Three of these hold the swinging blades of each robotic mower, 60,000 a year, and owners undo them to change blades. Datum: the lower face of a brass insert in the cutter disc, up positive. The insert is 7.5 mm long with an M4 through thread; its first 1 mm is opened to 4.3 mm. The blade hangs just below that face. It is 0.6 mm thick, has a 6.4 mm hole, and must swing freely while the screw is tight. At 2,800 rpm it pulls outward with 16 N. A guard's teeth end 7.2 mm below the face, and there is 11 mm of free height above it. Wet grass, sand and stones strike the lower end.

The screw must clamp on the insert and never on the blade. A shoulder 6 mm in diameter and 1.2 mm long lands on the brass, which leaves the 0.6 mm blade 0.6 mm of play in height and 0.4 mm across the shoulder.

The pull acts 1.9 mm from the insert's first thread. That is 30 N mm, or about 10 MPa in an M4 core, so M4 is ample.

The head is 10.5 mm wide and overlaps the blade's hole by 2 mm all round. It is 3.4 mm high and ends 2.6 mm above the guard's tips. Its lower edge is coned, and a 3 mm hexagon socket, 2.2 mm deep, takes the key. The shank uses the insert's whole thread.

A plain thread could shake loose, and a lost screw throws a blade. So the thread has a nylon locking patch, from 2.5 to 6.5 mm above the shoulder's face, which lies wholly within the insert's thread. Each undoing wears the patch, so new blades are sold with new screws.

304 stainless resists the grass juice. At this volume the screw is cold headed and its thread rolled; the patch is then fused on.

The model, in CadQuery:

```python
"""Blade screw."""

import math
import cadquery as cq

DISC_Z = 1.2
BLADE_SCREW_HEAD = (10.5, 3.4)
BLADE_SCREW_SOCKET = (3, 2.2)
BLADE_SCREW_END = DISC_Z + 8  # the thread has a nylon locking patch from DISC_Z + 2.5 to DISC_Z + 6.5, which isn't drawn


def blade_screw_profile(shank=4):
    """An M4 shoulder screw; z = 0 is the face of its head on which the blade lies."""
    (head, high), r = BLADE_SCREW_HEAD, shank / 2
    return [(0, -high), (4, -high), (head / 2, -high / 2), (head / 2, 0), (3, 0), (3, DISC_Z), (r, DISC_Z), (r, BLADE_SCREW_END - 0.5), (r - 0.4, BLADE_SCREW_END),
            (0, BLADE_SCREW_END)]


key, deep = BLADE_SCREW_SOCKET
screw = cq.Workplane("XZ").polyline(blade_screw_profile()).close().revolve(360, (0, 0), (0, 1))
socket = cq.Workplane("XY", origin=(0, 0, -BLADE_SCREW_HEAD[1])).polygon(6, 2 * key / math.sqrt(3)).extrude(deep)

result = screw.cut(socket)
```
